A bar clamp's fixed jaw is pressed on its bar and held by friction. This pin keeps the jaw on if the friction ever fails.

- Jaw: two iron cheeks with reamed 4.0 mm holes in line; 21 mm over their outer faces.
- Those faces lie in panels 1.5 mm below the jaw's sides. The hand slides over them, so nothing sharp may stand out.
- Bar between the cheeks: a 4.4 mm hole through a 7 mm web.
- Load: the full thrust of 4.6 kN across the pin, shared by two shear planes.
- It goes in from one side, in one stroke, and must not work loose.
- Indoor use. 10,000 a year.

Two shear planes share 4.6 kN, so a 4 mm pin sees about 180 MPa. Cold-heading steel C10C carries that, and a header makes the pin in one blow; it is then knurled and zinc plated.

Over the knurl the pin measures 4.09 mm, tight in both 4.0 mm holes and free in the bar's 4.4 mm. The knurl bites into the cheeks and holds the pin without a second head.

The shank is 20 mm long, so its end stops 1 mm short of the far face. Its last millimetre tapers by 0.4 mm a side to find the holes.

The head is a low dome, 5 mm across and 1.6 mm high. It stops the pin at depth and stands only 0.1 mm out of the 1.5 mm panel, so the hand meets only a smooth crown.

The model, in FreeCAD:

```python
"""Jaw pin."""

import math

import FreeCAD as App
import Part
from FreeCAD import Vector

PIN_HEAD_D = 5
PIN_HEAD_H = 1.6
PIN_D, PIN_L = 4.09, 20  # over the knurl, tight in the jaw's reamed cheeks

DOME_H = PIN_HEAD_H - 0.3
DOME_R = ((PIN_HEAD_D / 2) ** 2 + DOME_H**2) / (2 * DOME_H)
dome_mid = Vector(
    PIN_HEAD_D / 4,
    0,
    PIN_HEAD_H - DOME_R + math.sqrt(DOME_R**2 - (PIN_HEAD_D / 4) ** 2),
)

dome_top = Vector(0, 0, PIN_HEAD_H)
dome_rim = Vector(PIN_HEAD_D / 2, 0, 0.3)
dome = Part.Arc(dome_top, dome_mid, dome_rim).toShape()
sides = Part.makePolygon([
    dome_rim,
    Vector(PIN_HEAD_D / 2, 0, 0),
    Vector(PIN_D / 2, 0, 0),
    Vector(PIN_D / 2, 0, 1 - PIN_L),
    Vector(PIN_D / 2 - 0.4, 0, -PIN_L),
    Vector(0, 0, -PIN_L),
    dome_top,
])
profile = Part.Face(Part.Wire([dome] + sides.Edges))
pin = profile.revolve(Vector(0, 0, 0), Vector(0, 0, 1), 360)

result = pin
Part.show(result)
```
